The upper arm of a robot is cast aluminium, and steel screws clamp its hub to the shoulder reducer. This part goes between the screw heads and the casting, which may bear 150 MPa.

From the centre of the hub:
- 18 M12 screws on a 226 mm circle, in three groups of six at 12.5° steps, centred on 60°, 180° and 300°. Each pulls 42 kN; its head is 18 mm across.
- 6 M16 screws on a 174 mm circle, in pairs 20° apart, centred on the same angles. Each pulls 79 kN; its head is 24 mm across.
- A cap of 142 mm diameter stands up through the middle.
- The machined floor round it is 251 mm across, at the bottom of a dish.

The place is outdoors in effect: splashes and cleaning fluid reach it. One for each robot, 300 a year.

Bare M12 heads would press on the casting with 42,000 / 111 = 380 MPa, more than twice what it may bear. A steel layer 5 mm thick widens each footprint by about 5 mm all round. Allowing for neighbours that overlap, the pressure falls to roughly 105 MPa under the M12 and 130 under the M16.

I make it one ring, 250 mm outside and 143 mm inside. Twenty-four loose washers wouldn't do: the M16 screws of a pair stand 30.2 mm apart, so their washers could be no wider than 30 mm, and would press on the casting with 79,000 / 466 = 170 MPa. They would also have to be laid in a dish while the arm hangs on a hoist, and one could be forgotten.

C45 doesn't dent under the heads as soft sheet might. The shape is flat, so it is laser-cut with 13.5 and 17.5 mm holes, tumbled, and zinc plated against the wet.

The part in CadQuery (millimetres):

```python
"""Shoulder hub ring."""

import math
import cadquery as cq

HUB_CAP_D = 142
HUB_RING, HUB_RING_R = 5, 125  # steel rings spread the load of the hubs' screws over the aluminium


def polar(r, angle):
    return r * math.cos(math.radians(angle)), r * math.sin(math.radians(angle))


CLEARANCES = {3: 3.4, 4: 4.5, 5: 5.5, 6: 6.6, 8: 9, 10: 11, 12: 13.5, 16: 17.5}


def groups(d, count, step):
    """Three groups of screws, between the cranks of a cycloidal reducer."""
    return [polar(d / 2, middle + (k - (count - 1) / 2) * step) for middle in (60, 180, 300) for k in range(count)]


OUTPUT_2_SCREWS = groups(226, 6, 12.5)  # M12
OUTPUT_2_BOLTS = groups(174, 2, 20)  # M16

result = (
    cq.Workplane("XY")
    .circle(HUB_RING_R)
    .circle((HUB_CAP_D + 1) / 2)
    .extrude(HUB_RING)
    .faces(">Z")
    .workplane(origin=(0, 0, HUB_RING))
    .pushPoints(OUTPUT_2_SCREWS)
    .hole(CLEARANCES[12])
    .faces(">Z")
    .workplane(origin=(0, 0, HUB_RING))
    .pushPoints(OUTPUT_2_BOLTS)
    .hole(CLEARANCES[16])
)
```
